A 35 × 35 × 4 mm steel angle, ridge upward, keeps the two posts of a shop press apart near the floor, and this part joins each of its ends to a post. Measured from the floor and the post's centreline, the angle's end face reaches from 6 to 32.6 mm high and 25 mm to either side, and two M10 bolts come through the post 29 mm high and 23.5 mm to either side, with 16 mm nuts tightened against this part. The post ends 10 mm above the floor, and the same bolts hold a foot to its outside, whose 4 mm thick leg lies on the floor under this part. This part lies inside the post's channel, where 70.8 mm of the web is flat between the root radii, and carries nearly all of the 1,000 N of a person who stands on the angle close to that post; the floor is often wet, and 8,000 are needed a year.

The load is small, at most 1,000 N shared by two M10 bolts, so the angle's end, the nuts and the flat of the web set the shape. I stamp it from 4.76 mm mild steel, which welds readily and is close to the angle's 4 mm, so the weld heats both alike. Powder coat goes on after welding, against the wet.

The plate is 68 mm wide. That leaves 1.4 mm to the root radius on each side, and the nuts' corners, 32.7 mm from the centreline, still land on it. It is 40 mm high and sits from 5 to 45 mm above the floor, 1 mm above the foot's leg, so the whole end of the angle meets it and 10.5 mm of metal remains above the holes. The two holes are 11 mm, 47 mm apart and 24 mm above the lower edge; their 1 mm of play lets the frame be squared before the bolts are tightened. Corners are rounded to 3 mm.

The part in FreeCAD (millimetres):

```python
"""End plate. The origin is the middle of the face against the post, 25 mm above the floor;
x runs across the post, y up and z towards the angle."""

import FreeCAD as App
import Part
from FreeCAD import Vector

M10_HOLE = 11
FOOT_BOLT_Y, FOOT_BOLT_Z = 23.5, 29
END_L, END_H, END_T, END_R, END_Z = 68, 40, 4.76, 3, 5  # the plate's width, height, thickness, corner radius and lower edge above the floor
SIDES = (-1, 1)
END_HOLES = [(s * FOOT_BOLT_Y, FOOT_BOLT_Z - END_Z - END_H / 2) for s in SIDES]

plate = Part.makeBox(END_L, END_H, END_T, Vector(-END_L / 2, -END_H / 2, 0))
corners = [e for e in plate.Edges if abs(e.CenterOfMass.z - END_T / 2) < 1e-6]
plate = plate.makeFillet(END_R, corners)
for x, y in END_HOLES:
    plate = plate.cut(Part.makeCylinder(M10_HOLE / 2, END_T + 2, Vector(x, y, -1)))

result = plate
Part.show(result)
```
